Part of the exhaust air of a window cleaning robot's fan leaves through a grille in each side of its cover, and each grille should have at least 70 mm² of open area. The grille fits a recess 1 mm deep in a 2 mm wall that is hollowed to a radius of about 300 mm and leans inward by 24° as it rises. The recess is 91.1 mm long at its lower edge and 97.5 mm at the top of its slanted ends, 7.1 mm higher, with an arched upper edge that peaks 11.6 mm above the lower one; behind it the wall is open over the full length, except for a ledge of about 1.6 mm along both long edges. It goes in from outside by hand, without screws or glue, at 200,000 a year.

With open ends behind the recess, the strip can hold itself. I put a barbed leg at each end, 1.1 mm thick, that catches about 0.7 mm behind the wall. The strip is long and only 1.2 mm thick, so it bows enough to let both barbs in, and the ledges then support its long edges.

Moulded ABS suits the snap and the number. The tool opens square to the body's side, and a pin passing each end forms the catch, so no slide is needed.

Five upright slots, 6 by 3 mm at 8 mm pitch, give 5 × 16 = 80 mm². The 5 mm bars between them keep the strip stiff enough to press in. The face follows the hollow wall and stands 0.2 mm proud, with 0.15 mm of play round the edge. The gate is on a pip behind one bar, where it hangs free in the opening.

The model, in CadQuery:

```python
"""Vent insert, as it sits in the right side of the cover.

x points out to that side, y runs along the recess from its middle, and z rises off the glass; the recess's lower edge lies at z = 74.35.
"""

import math
import cadquery as cq

WALL = 2
DRAFT = 1
FLANK_X, FLANK_Z, FLANK_R, FLANK_LEAN = 36, 73, 300, 24
INLAY, PROUD, GAP = 1, 0.2, 0.15          # inlaid pieces: depth of the seat, rise above the skin, play all round
VENT_Y, VENT_SLANT, VENT_FOOT, VENT_END, VENT_TOP, VENT_LEDGE = 47, 24, 74.5, 81.3, 85.8, 1.5
VENT_SLOT, VENT_SLOT_Z, VENT_PITCH = (6, 3), 79.4, 8
PIP_D = 1.6
PIP_L = 3.4
VENT_GATE = (29.2, VENT_PITCH / 2, VENT_SLOT_Z)


def lean(height, angle=DRAFT):
    return height * math.tan(math.radians(angle))


def flank_radius(z, depth):
    """The right flank's radius at height z, depth under its skin."""
    return FLANK_R + lean(z - FLANK_Z, FLANK_LEAN) + depth / math.cos(math.radians(FLANK_LEAN))


def flank(depth):
    """The cone that hollows the cover's right side, its flank, reaching depth under the skin."""
    return cq.Workplane(obj=cq.Solid.makeCone(
        flank_radius(60, depth), flank_radius(100, depth), 40,
        pnt=cq.Vector(FLANK_X + FLANK_R, 0, 60), dir=cq.Vector(0, 0, 1),
    ))


def vent_y(z):
    """Where the vent strip's slanted end lies at height z."""
    return VENT_Y + lean(z - (VENT_FOOT + VENT_END) / 2, VENT_SLANT)


def vent_prism():
    """The vent strip's outline, drawn out across the right flank."""
    y0, y1 = vent_y(VENT_FOOT), vent_y(VENT_END)
    return (
        cq.Workplane("YZ", origin=(20, 0, 0))
        .moveTo(-y1, VENT_END)
        .lineTo(-y0, VENT_FOOT)
        .lineTo(y0, VENT_FOOT)
        .lineTo(y1, VENT_END)
        .threePointArc((0, VENT_TOP), (-y1, VENT_END))
        .close()
        .extrude(70)
        .edges("|X")
        .fillet(1.2)
    )


def gate_pip(tip, way, length=PIP_L):
    """A tapered pip that reaches from its tip, along way, into the back of an inlay."""
    return cq.Workplane(obj=cq.Solid.makeCone(
        PIP_D / 2 - lean(length, 1.5), PIP_D / 2, length, pnt=cq.Vector(*tip), dir=cq.Vector(*way),
    ))


def flank_x(y, z, depth):
    """Where the right flank lies, depth under its skin."""
    return FLANK_X + FLANK_R - math.sqrt(flank_radius(z, depth) ** 2 - y ** 2)


def vent_catch(z):
    """Where a leg of the vent strip catches behind the flank, at height z."""
    return flank_x(vent_y(z) + 0.7, z, WALL + 0.15)


z0, z1 = VENT_FOOT + VENT_LEDGE + 0.2, VENT_END - VENT_LEDGE - 0.2
strip = vent_prism().intersect(flank(INLAY)).cut(flank(-PROUD))

# A barbed leg at each end catches behind the flank; the strip bows to let them in
end, catch = vent_y(z0), vent_catch(z0)
root = flank_x(end - 0.6, z0, INLAY / 2)
barb = [(root, end - 1.1), (root, end), (catch, end), (catch, end + GAP + 0.7), (catch - 2.2, end - 0.2), (catch - 2.2, end - 1.1)]
section = cq.Face.makeFromWires(cq.Wire.makePolygon([cq.Vector(x, y, z0) for x, y in barb], close=True))
leg = cq.Workplane(obj=cq.Solid.extrudeLinear(
    section, cq.Vector(vent_catch(z1) - catch, vent_y(z1) - end, z1 - z0)
))

slots = (
    cq.Workplane("YZ", origin=(20, 0, VENT_SLOT_Z))
    .rarray(VENT_PITCH, 1, 5, 1)
    .slot2D(*VENT_SLOT, 90)
    .extrude(30)
)

result = (
    strip
    .union(leg)
    .union(leg.mirror("XZ"))
    .cut(slots)
    .union(gate_pip(VENT_GATE, (1, 0, 0)))
)
```
